Two small wheels run ahead of the brush in a robot's floor-cleaning head. They set its height and lift it over sills.

- Pin: stainless steel, 5 mm, fixed between two lugs 13 mm apart; it may sit 15 to 19 mm above the floor, to suit the wheel.
- Room ahead of the pin: 20 mm, to a cover that moves.
- Room behind the pin: 19 mm, to the brush's housing.
- Load: 20 N on one wheel at most.
- Speed: 0.5 m/s.
- Obstacle: an 8 mm sill, met square on.
- Floor: polished stone and short carpet, with grit and hair about; no oiling.
- Quantity: 200 a year.

A larger wheel climbs a sill more easily, so I go close to the room ahead: 36 mm in diameter, with 2 mm to spare there and 1 mm behind. The pin then sits 18 mm up. To mount an 8 mm sill the wheel needs a push of 15/10 = 1.5 times its load, about 30 N.

It runs directly on the pin, since a ball bearing would only collect grit. With 20 N on 5 x 12 mm the bore sees 0.33 MPa, and at 265 rpm the surfaces slide at 0.07 m/s. Dry acetal on stainless steel carries that without oil. The bore is 5.1 mm.

The wheel is 12 mm wide and has 0.5 mm of play at each lug. Both rims are chamfered by 1 mm.

Being a plain disc, it is turned, drilled and parted from rod. The second edge is broken afterwards in soft jaws.

The model, in build123d:

```python
"""Head wheel."""

from build123d import *

ROLLER_D = 36
ROLLER_W = 12


def outline(plane, corners):
    """A polygon on a plane; a third number on a corner rounds it."""
    with BuildSketch() as sketch:
        with BuildLine():
            Polyline(*[c[:2] for c in corners], close=True)
        make_face()
        for x, y, r in (c for c in corners if len(c) == 3):
            fillet(sketch.vertices().sort_by_distance((x, y, 0))[0], r)
    return plane * sketch.sketch


def turned(profile):
    """The half section of a turned piece, from (diameter, z) corners."""
    return outline(Plane.XZ, [(d / 2, z) for d, z in profile])


ROLLER_PROFILE = [(ROLLER_D - 2, ROLLER_W), (ROLLER_D, ROLLER_W - 1), (ROLLER_D, 1), (ROLLER_D - 2, 0)]
ROLLER_BORE = 5.1
profile = ROLLER_PROFILE
hole = ROLLER_BORE

with BuildPart() as piece:
    revolve(turned([(hole, profile[0][1]), *profile, (hole, profile[-1][1])]), Axis.Z)

result = piece.part
```
